- Clamps a coolant hose on its metal tail for good.
- Datum: the front face of the tail's shoulder, positive along the hose.
- Tail: a groove with a 35 mm floor from -3.5 to 0; the shoulder, 37.7 mm across, from 0 to 2; then a 32 mm shank with eight barbs of 33.2 mm between 5.5 and 97.5, ending at 101.5.
- Hose: braided EPDM, 32 mm bore, 45 mm outside, pushed on as far as the shoulder.
- The wall of the hose should lose about a quarter of its thickness on the shank and no more than a third on the barbs.
- At 20.7 bar the hose pulls with 1,665 N. Coolant at up to 60 °C.
- A flat panel runs 28 mm from the hose's axis.
- 2,000 a year, fitted at the bench.

A crimp gives an even squeeze all round and can't be undone by accident, so this is a plain sleeve turned in 304, which is ductile enough to be pressed in. The blank is 55 across, to slide over the hose, and is crimped to 51. That clears the panel by 2.5.

Its final bore is 42. The hose's 6.5 wall then has 5.0 on the shank, a squeeze of 23%, and 4.4 on the barbs, 32%. The sleeve is 104 long and covers all eight barbs. The last 4 mm open to 44, to ease the hose where it bends. That alone isn't enough: the hose is 45 across, so a square edge at the mouth would still press 0.5 into it and could cut it. The inner edge therefore has a 1 mm round, which opens to 45.6 at the end face.

At the front a collar 3 long closes to 35, into the tail's groove. It bears on the shoulder with 154 mm², so the full pull makes 11 MPa there and the hose can't leave with the ferrule on it.

CAD program (CadQuery, mm):

```python
"""Ferrule, drawn as crimped. Its collar is turned on; the crimp closes it into the tail's groove.

z = 0 is the collar's front end, 3 mm before the front face of the tail's shoulder; z rises along the hose.
"""

import cadquery as cq

FERRULE = 51
FERRULE_LENGTH = 104
FERRULE_BORE = 42
FERRULE_COLLAR = 3
TAIL_GROOVE = 35
MOUTH_ROUND = 1  # on the inner edge, where the hose swells back to 45
FERRULE_OUT = [(FERRULE, 0), (FERRULE, FERRULE_LENGTH)]
FERRULE_IN = [(TAIL_GROOVE, 0), (TAIL_GROOVE, FERRULE_COLLAR), (FERRULE_BORE, FERRULE_COLLAR),
              (FERRULE_BORE, FERRULE_LENGTH - 4), (FERRULE_BORE + 2, FERRULE_LENGTH)]

result = (
    cq.Workplane("XZ")
    .polyline([(d / 2, z) for d, z in FERRULE_OUT + FERRULE_IN[::-1]])
    .close()
    .revolve(360, (0, 0, 0), (0, 1, 0))
    .faces("%CONE").edges(">Z").fillet(MOUTH_ROUND)
)
```
